- Carries a drone's rotor in two 6003 bearings and centres the propeller. Heights in mm from the underside of the lower inner ring.
- Inner rings, 17 mm bore: 0 to 10 and 47 to 57, with a loose sleeve between them.
- Rotor bell, bored 16.96: 57 to 77. It pulls upward with up to 525 N and must be held at its top face.
- Lower propeller plate: 12 mm hole, 87 to 91.
- Four 14 mm posts on a 52 mm square surround the shaft above the bell.
- Below, a 2 mm washer and an M12 lock nut, 14.4 high, clamp the stack. The motor's mounting face is at -19.
- Torque goes from bell to propeller directly.
- 2,700 rpm, outdoors, wet.
- 40,000 a year.

With no torque to carry, the shaft is a tie bolt that must also run true. It is turned from 420 stainless bar, hardened to about 45 HRC so the seats survive pressing, then ground.

One diameter, 17.005 mm, runs through both bearings and the bell: a light press in the rings and 0.045 mm in the bell. Above the bell a head of 24 x 3 mm holds it down. Against the head a relief groove 2 mm wide and 0.3 mm deep is turned into the 17.005 mm diameter, and the wheel runs out in it, short of the head. In a plain corner the wheel would leave a radius, which would hold the head off the bell's square edge by up to its own size. The turning tool's radius in the groove, 0.2 mm at most, stays below the seat. The bell keeps 18 of its 20 mm on the seat. On the groove's 211 mm² the lift of 525 N is only 2.5 MPa.

The top is ground to 11.97 mm and ends at 92, through the whole propeller plate, with 0.03 mm of play. Below the lower ring an M12 thread takes washer and nut. Its stress area of about 84 mm² sees 6 MPa from the lift. The end at -18 shows 1.6 mm past the nut and stays 1 mm off the mounting face.

The part in CadQuery (millimetres):

```python
"""Motor shaft. z = 0 is the motor's mounting face, 19 mm below the underside of the lower inner ring."""

import cadquery as cq

BEARING_BORE = 17
BEARING_Z = (19, 66)
SHAFT_D = BEARING_BORE + 0.005
BELL_HUB_TOP = 96
SHAFT_HEAD_D = 24
SHAFT_HEAD_H = 3
RELIEF_W, RELIEF_DEPTH = 2, 0.3  # the grinding wheel runs out here, under the head; corners turned to a radius of 0.2 at most
SHAFT_THREAD = 12
SHAFT_END = 1
HUB_Z = 106
HUB_T = 4
PILOT_D = 12
PILOT_PLAY = 0.03

PILOT_R, SHAFT_TOP = (PILOT_D - PILOT_PLAY) / 2, HUB_Z + HUB_T + 1
SHAFT_PROFILE = [(SHAFT_THREAD / 2 - 1.2, SHAFT_END), (SHAFT_THREAD / 2, SHAFT_END + 1.2), (SHAFT_THREAD / 2, BEARING_Z[0] + 1.5), (BEARING_BORE / 2 - 0.5, BEARING_Z[0] + 1.5), (SHAFT_D / 2, BEARING_Z[0] + 2),
                 (SHAFT_D / 2, BELL_HUB_TOP - RELIEF_W), (SHAFT_D / 2 - RELIEF_DEPTH, BELL_HUB_TOP - RELIEF_W), (SHAFT_D / 2 - RELIEF_DEPTH, BELL_HUB_TOP),
                 (SHAFT_HEAD_D / 2, BELL_HUB_TOP), (SHAFT_HEAD_D / 2, BELL_HUB_TOP + SHAFT_HEAD_H), (PILOT_R, BELL_HUB_TOP + SHAFT_HEAD_H), (PILOT_R, SHAFT_TOP - 1), (PILOT_R - 1, SHAFT_TOP)]

result = (
    cq.Workplane("XZ")
    .polyline([(0, SHAFT_END), *SHAFT_PROFILE, (0, SHAFT_TOP)])
    .close()
    .revolve(360, (0, 0), (0, 1))
)
```
